A robot arm stands on an unbolted stand, and four feet at its corners give it weight and spread.

- At its drives' peak torque the arm tries to tip the stand with 1,600 Nm. Resist 1,800 Nm by weight alone. The rest of the stand weighs 98 kg.
- Measured from the stand's two centre lines, a link plate rests on each foot from 300 to 450 mm one way and from 200 to 350 mm the other. Two M12 screws come down through it at (425, 225) and (425, 325). The other three corners mirror this.
- The stand may cover 1.6 x 1.4 m.
- Dealers lift the pieces with M12 eyes and a 100 kg lift table.
- Indoor floors, handled often.
- 1,200 a year.

Weight is the function, so I want the cheapest dense solid: S235 plate, plasma-cut, drilled and tapped, then painted. A foot of 400 x 400 x 50 mm weighs 0.4 x 0.4 x 0.05 x 7,850 = 63 kg, within the lift table's limit.

With its inner corner flush with the link plate's, at 300 and 200 mm, it reaches 700 and 600 mm from the centre lines. The stand then covers 1.4 x 1.2 m. Four feet and the other 98 kg give 349 x 9.81 x 0.6 = 2,050 Nm about the nearer edge.

The two M12 threads lie 75 mm from the foot's centre one way, and 75 and 175 mm the other. They go right through, so the same foot turned over fits the mirrored corners and one part serves all four. A third M12 thread in the middle takes the lifting eye and stays clear of the link plate. The corners have a 3 mm radius and the edges a 1 mm chamfer, for the hands that move it.

CAD program (OpenSCAD, mm):

```openscad
// Foot. The origin is the middle of its underside, which lies at (500, 400) from the stand's centre lines.

$fn = 96;
eps = 0.5;

FOOT = 400;
FOOT_T = 50;
FOOT_AT = [500, 400];
LINK_AT = [375, 275];
LINK_SCREWS = 50;
SLAB_CORNER = 3; // radius of the stand's corners
SLAB_BREAK = 1;  // the chamfer on its cut edges
LINK_ROWS = [for (step = [-LINK_SCREWS, LINK_SCREWS]) LINK_AT[1] + step];
FOOT_TAPS = [
    [0, 0],
    for (y = LINK_ROWS) [LINK_AT[0] + LINK_SCREWS - FOOT_AT[0], y - FOOT_AT[1]]
];
FOOT_TAP_D = 12;

function grid(u, v) = [[-u, -v], [u, -v], [u, v], [-u, v]];

module drill(spots, d, depth) {
    for (p = spots)
        translate([p[0], p[1], -eps])
            cylinder(h = depth + 2 * eps, d = d);
}

module slab_blank(size, thickness) {
    inset = size / 2 - SLAB_CORNER;
    hull()
        for (p = grid(inset, inset))
            translate(p) {
                cylinder(h = thickness, r = SLAB_CORNER - SLAB_BREAK);
                translate([0, 0, SLAB_BREAK])
                    cylinder(h = thickness - 2 * SLAB_BREAK, r = SLAB_CORNER);
            }
}

difference() {
    slab_blank(FOOT, FOOT_T);
    drill(FOOT_TAPS, FOOT_TAP_D, FOOT_T);
}
```
